- Carries drive from a mitre gear to a toothed-belt pulley inside a robot's wrist. Distances run along the shaft from the gear pair's apex.
- Mitre gear: module 2, 28 teeth, 10 mm face, 20° spiral; 15 mm bore, from 22 to 47 mm, with a 5 × 5 × 20 key.
- Ball bearings 15 × 35 × 11 at 47 to 58 and 143 to 154 mm.
- Oil seal for a 20 mm shaft at 135 to 142 mm. The gear's side is in oil, the pulley's side dry.
- A 1 mm ring, then the pulley at 155 to 183 mm: 15 mm bore, the same key, clamped by an end washer.
- Peak torque 24 N m, reversing; about 3,000 rpm.
- 1,000 a year.

The bores already fix 15 mm at both ends and 20 mm at the seal, so the shaft steps 15–20–15. The shoulders at 58 and 143 mm locate the two inner bearing rings, the gear sits against one ring from outside, and the pulley is clamped against the other.

The weakest place is the gear's keyseat, because the gear overhangs its bearing. At the teeth's mean radius of 24.5 mm, 24 N m is a push of 980 N. With the spiral's thrust of up to 520 N, it bends the shaft by about 23 N m at the keyseat's end, at 44 mm. On the 12 mm core that remains, that is about 136 MPa in bending and 71 MPa in shear, together 183 MPa (von Mises). At the pulley's keyseat an end thread also runs in. There the 12 mm core, less a 5 mm hole, bears about 73 MPa in shear, and the belt, which pulls over the keyseat's middle, bends it far less. With reversing load, and bending that goes round with every turn, that calls for a tough steel, hence 42CrMo4, turned from bar.

The seal's track is induction-hardened and ground, because the lip rubs there at 3,000 rpm. Both bearing seats are ground too. The shaft ends at 182.5 mm, half a millimetre inside the pulley, so the washer and its M5 screw press on the hub and not on the shaft. Both keyseats lie on the same side.

The part in CadQuery (millimetres):

```python
"""A5 cross shaft."""

import math
import cadquery as cq

PITCH = {5: 0.8}
KEYS = {15: (5, 5, 20, 3)}  # w, h, length, seat
PULLEY_W = 28
COVER = 159
PULLEY_Y = COVER - 4
END_SCREW = (5, 16)
SHAFT_END = PULLEY_Y + PULLEY_W - 0.5
MITRE_BACK = 46
MITRE_FRONT = 22
MITRE_KEY = (MITRE_FRONT + MITRE_BACK) / 2
CARTRIDGE_Z = MITRE_BACK + 1
EDGE = 0.5
CROSS_SHAFT = [(15, CARTRIDGE_Z + 11), (20, PULLEY_Y - 12), (15, SHAFT_END)]
CROSS_KEYS = (MITRE_KEY, PULLEY_Y + PULLEY_W / 2)


def revolved(profile):
    """A solid about z from (r, z) points."""
    return cq.Workplane("XZ").polyline(profile).close().revolve(360, (0, 0), (0, 1))


def tapped_hole(d, z, depth):
    """Threads stand at their major diameter; the tap drill goes three pitches on."""
    r, end = d / 2, z - depth
    core, past = r - PITCH[d] / 2, 3 * PITCH[d]
    tip = end - past - core * math.tan(math.radians(20))
    return revolved([(0, z), (r, z), (r, end), (core, end), (core, end - past), (0, tip)])


def key_shape(d, z):
    """A round-ended key, or its seat, in the +x side of a shaft."""
    w, h, length, seat = KEYS[d]
    return cq.Workplane("YZ", origin=(d / 2 - seat, 0, z)).slot2D(length, w, 90).extrude(h)


(d0, z0), (d1, z1), (d2, z2) = CROSS_SHAFT

piece = revolved([
    (0, MITRE_FRONT),
    (d0 / 2 - EDGE, MITRE_FRONT),
    (d0 / 2, MITRE_FRONT + EDGE),
    (d0 / 2, z0),
    (d1 / 2 - EDGE, z0),
    (d1 / 2, z0 + EDGE),
    (d1 / 2, z1 - EDGE),
    (d1 / 2 - EDGE, z1),
    (d2 / 2, z1),
    (d2 / 2, z2 - EDGE),
    (d2 / 2 - EDGE, z2),
    (0, z2),
])
piece = piece.cut(tapped_hole(END_SCREW[0], SHAFT_END, END_SCREW[1] - 1))
for z in CROSS_KEYS:
    piece = piece.cut(key_shape(15, z))

result = piece
```
